Thin plastic wing skins buckle if too wide a strip is left free. This piece props the two skins apart near the leading edge of a drone's inner wing.
- It runs along the span between two ribs that stand 379.5 mm apart, face to face. Datum: the inner rib's face.
- The room between the skins is about 41 mm high at the datum and 28 mm at the far end. Both skins are gently curved, 1 mm thick, and will be bonded to it.
- A third rib, 3 mm thick, crosses with its middle 191 mm from the datum. It has a slot 3.2 mm wide and 7 mm deep in its upper edge.
- The next prop lies 36 mm behind, and the free strip between them may not exceed 40 mm.
- The skins see about 2.5 MPa of compression per g. Every gram counts.
- Yearly quantity: 300.

The piece only has to keep two skins from moving toward or away from each other, so it needs height and bond length, not strength. Rigid foam sheet, 3 mm thick, does that. The same shape in plywood would weigh about 27 g; in foam it is a few grams.

With props 36 mm apart and 3 mm thick, the free strip is 33 mm, inside the limit.

A laser cuts both long edges as smooth curves that follow the skins, less a 0.12 mm glue line. The foam must therefore not be PVC, a common core sheet, which gives off hydrogen chloride under a laser. The height is taken at the shallower face of the sheet, so the square-cut edge never lifts a sloping skin.

At the crossing rib I notch the foam from below, 3.2 mm wide, and leave about 7 mm at the top. It drops into the rib's slot from above, and both pieces stay whole from end to end.

The part in build123d (millimetres):

```python
"""Stiffener 1. A spanwise web between both skins, halved into the rib that it crosses.

x runs along the span from the aircraft's middle, so the inner rib's face (the datum) is at x = 154; y points up from the wing's chord plane.
"""

import math
from build123d import *

SKIN = 1
BOND = 0.12
DRAFT = math.tan(math.radians(2))
PLY_THIN = 3
TAB_PLAY = 0.2
EDGE = 1.15  # half the trailing edge's thickness
ROOT_X = 150
TIP_X = 1594
WING = {
    "lead": (ROOT_X, 158, -0.093), "trail": (0, -222, 0),  # (x, y there, slope)
    1: (0.19, 0.32, (0.20, 0.80, 0.118, 0.048)),  # aerofoil
    -1: (0.052, 0.62, (0.16, 0.94, 0.045, 0.027)),
    "hinge": (0, -161, 0), "hinge_height": 8.5, "surface": (885, 1592), "hinges": (935, 1235, 1535),
    "servo": (1029, -81), "travel": 20, "root": ROOT_X, "end": TIP_X, "nose_wall": SKIN, "bond": BOND}
BOOM_X = 565
MAIN_SPAR = (4, 8, 33, 30, ROOT_X, 870)
ROOT_RIB_T = 4
METAL_RIB_T = 3
WING_RIBS = [(ROOT_X + ROOT_RIB_T / 2, ROOT_RIB_T), (345, PLY_THIN), (BOOM_X - 30, METAL_RIB_T), (BOOM_X + 30, METAL_RIB_T), (740, PLY_THIN),
             (881, PLY_THIN), (1110, PLY_THIN), (1290, PLY_THIN), (1570, PLY_THIN)]
STIFFENER_T, STIFFENER_LAP = 3, 7
SPAR_FRONT, SPAR_REAR = (MAIN_SPAR[0] + way * ((MAIN_SPAR[2] + STIFFENER_T) / 2 + BOND) for way in (1, -1))
STIFFENERS = [*[(y, 0, 2) for y in (94, 58, SPAR_FRONT, SPAR_REAR, -56, -95, -129, -163)],
              (58, 3, 5), (SPAR_FRONT, 3, 7), *[(y, 3, 8) for y in (SPAR_REAR, -56, -95, -129)], (-163, 3, 5)]
POWER_PLUG = (40, 14, 12, 4)
ROOT_POWER = (-64, 8)
COVER = 72
FRAME_T = 3
SERVO = (32, 35, 15)
COOLER = (122, 110)
COOLER_AT = (432, -72)
COOLER_WINDOW = (104, 92)
ESC_SEAT = 19


def smooth(xs, values, x):
    """The value at x on a cubic through the given ones that never overshoots them."""
    rates = [(b - a) / (q - p) for a, b, p, q in zip(values, values[1:], xs, xs[1:])]
    slopes = [rates[0], *(2 * p * q / (p + q) if p * q > 0 else 0 for p, q in zip(rates, rates[1:])), rates[-1]]
    k = max([0] + [i for i in range(len(rates)) if xs[i] <= x])
    step = xs[k + 1] - xs[k]
    t = (x - xs[k]) / step
    return ((1 + 2 * t) * (1 - t) ** 2 * values[k] + t * (1 - t) ** 2 * step * slopes[k]
            + t * t * (3 - 2 * t) * values[k + 1] + t * t * (t - 1) * step * slopes[k + 1])


def edge_y(panel, edge, x):
    start, y, slope = panel[edge]
    return y + (x - start) * slope


def flank(panel, side, x, inset=0.0, lead=None, cut=0.0):
    """The upper (side 1) or lower (-1) flank at x as (y, z): the trailing edge less cut, the end of the straight, then the nose."""
    slope, straight, (handle, crest, height, nose) = panel[side]
    trail = edge_y(panel, "trail", x)
    chord = (edge_y(panel, "lead", x) if lead is None else lead) - trail
    poles = [Vector(u * chord, EDGE + slope * u * chord) for u in (straight, straight + handle)]
    poles += [Vector(crest * chord, height * chord), Vector(chord * (1 - DRAFT * nose), nose * chord), Vector(chord, 0)]
    curve = Edge.make_bezier(*poles).geom_adaptor()
    spots = [(Vector(cut, EDGE + slope * cut), Vector(1, slope))]
    spots += [(Vector(curve.Value(t)), Vector(curve.DN(t, 1))) for t in (math.sin(k * math.pi / 30) * 0.5 + k / 30 for k in range(16))]
    points = [p + Vector(way.Y, -way.X).normalized() * inset for p, way in spots]
    return [(trail + p.X, side * p.Y) for p in points[:-1]] + [(trail + points[-1].X, 0)]


def flat_face(panel, side, x, y):
    """The plane of a flank's straight part over (x, y): x along the span, z up."""
    slope, sweep = panel[side][0], panel["trail"][2]
    z = side * (EDGE + slope * (y - edge_y(panel, "trail", x)))
    return Plane((x, y, z), x_dir=(1, 0, -side * slope * sweep), z_dir=(side * slope * sweep, -side * slope, 1))


def wing_room(x, y):
    """The heights under the wing's upper skin and over its lower one, at the shallower face of a stiffener."""
    def height(side, at):
        ys, zs = zip(*flank(WING, side, x, SKIN + BOND))
        return smooth(ys, zs, at) if at > ys[1] else smooth(ys[:2], zs[:2], at)

    upper, lower = ([height(side, y + way * STIFFENER_T / 2) for way in (-1, 1)] for side in (1, -1))
    return min(upper), max(lower)


number = 0

y, first, last = STIFFENERS[number]
start, end = (WING_RIBS[k][0] + way * (WING_RIBS[k][1] / 2 + BOND) for k, way in ((first, 1), (last, -1)))
if first == 0 and abs(y - ROOT_POWER[0]) < POWER_PLUG[0] / 2:  # only for props in line with the wing's power plug, which stop short of its cables; not this one
    start, end = start + 50, COOLER_AT[0] + COOLER_WINDOW[0] / 2
stations = [start + (end - start) * k / 6 for k in range(7)]
upper, lower = ([(x, wing_room(x, y)[side]) for x in stations] for side in (0, 1))
# props farther back arch over the motor controllers and the servo, this one does not: (y, width, first x, last x, height over the skin)
arches = [(COOLER_AT[1], COOLER[1], WING_RIBS[1][0], COOLER_AT[0] + COOLER[0] / 2 + 10, ESC_SEAT + FRAME_T + 1),
          (WING["servo"][1], COVER, WING["servo"][0] - COVER / 2 - 20, WING["servo"][0] + COVER / 2, SERVO[2] + 1)]
with BuildPart() as stiffener:
    with BuildSketch():
        with BuildLine():
            Spline(*lower)
            Line(lower[-1], upper[-1])
            Spline(*upper[::-1])
            Line(upper[0], lower[0])
        make_face()
        for x, thickness in WING_RIBS[first + 1:last]:
            with Locations((x, wing_room(x, y)[0] - STIFFENER_LAP + BOND)):
                Rectangle(thickness + TAB_PLAY, 60, align=(Align.CENTER, Align.MAX), mode=Mode.SUBTRACT)
        for middle, width, inboard, outboard, height in arches:
            if abs(y - middle) < width / 2:
                with Locations((inboard, flat_face(WING, -1, inboard, y - STIFFENER_T / 2).origin.Z + height + BOND)):
                    Rectangle(outboard - inboard, 60, align=(Align.MIN, Align.MAX), mode=Mode.SUBTRACT)
    extrude(amount=STIFFENER_T / 2, both=True)

result = stiffener.part
```
